Inside a turning channel selector, a source wire must cross from the rotor's axis to an outlet 55 mm off it. Heights run down from the machine's top face. The guide starts on the axis at 160 mm, in a 2.55 mm socket 6 mm deep, and runs inside the shaft's 5.98 mm bore up to 126 mm. It ends flush with the upper face of a 6.35 mm disc, at 11.6 mm, standing square in a 2.55 mm hole. The wire is 0.85 mm thick with a stiff capsule of 0.9 x 4.5 mm, and passes thousands of times with up to 9 N of push. 150 a year.

Two equal bends of 40 degrees carry the tube from one parallel line to the other, with their corners at 108 and 42 mm. The bend radius is as generous as the ends allow. At 65 mm each bend uses 23.5 mm of the straight beside it. That leaves 6.9 mm straight at the top, just enough for the 6.35 mm disc, and the lower end is straight up to about 131 mm, where the first bend starts gently inside the bore.

In such a bend the stiff capsule needs only 4.5²/(8 x 65) = 0.04 mm more than its own 0.9 mm. The 1.5 mm bore passes it freely, yet holds a pushed wire close enough that it cannot fold.

The tube is stainless 304, 2.5 mm outside, about 165 mm long before bending. Its 0.5 mm wall stays round at a radius 26 times the diameter. Both ends are plain, for gluing.

CAD program (CadQuery, mm):

```python
"""Rotor tube."""

import math

import cadquery as cq

PORT_R = 55
ROTOR_END = -164
DISC_Z = (-17.95, -11.6)
ROTOR_BENDS = (-108, -42)
ROTOR_BEND_R = 65
FUNNEL_SEAT = 4
TUBE_D = 2.5
BORE_D = 1.5

# each bend starts and ends one tangent length from its corner
bend_angle = math.atan2(PORT_R, ROTOR_BENDS[1] - ROTOR_BENDS[0])
tangent = ROTOR_BEND_R * math.tan(bend_angle / 2)
dx = tangent * math.sin(bend_angle)
dz = tangent * math.cos(bend_angle)

path = (
    cq.Workplane("XZ")
    .moveTo(0, ROTOR_END + FUNNEL_SEAT)
    .lineTo(0, ROTOR_BENDS[0] - tangent)
    .tangentArcPoint((-dx, ROTOR_BENDS[0] + dz), relative=False)
    .lineTo(-PORT_R + dx, ROTOR_BENDS[1] - dz)
    .tangentArcPoint((-PORT_R, ROTOR_BENDS[1] + tangent), relative=False)
    .lineTo(-PORT_R, DISC_Z[1])
    .wire()
)

result = (
    cq.Workplane("XY", origin=(0, 0, ROTOR_END + FUNNEL_SEAT))
    .circle(TUBE_D / 2)
    .circle(BORE_D / 2)
    .sweep(path)
)
```
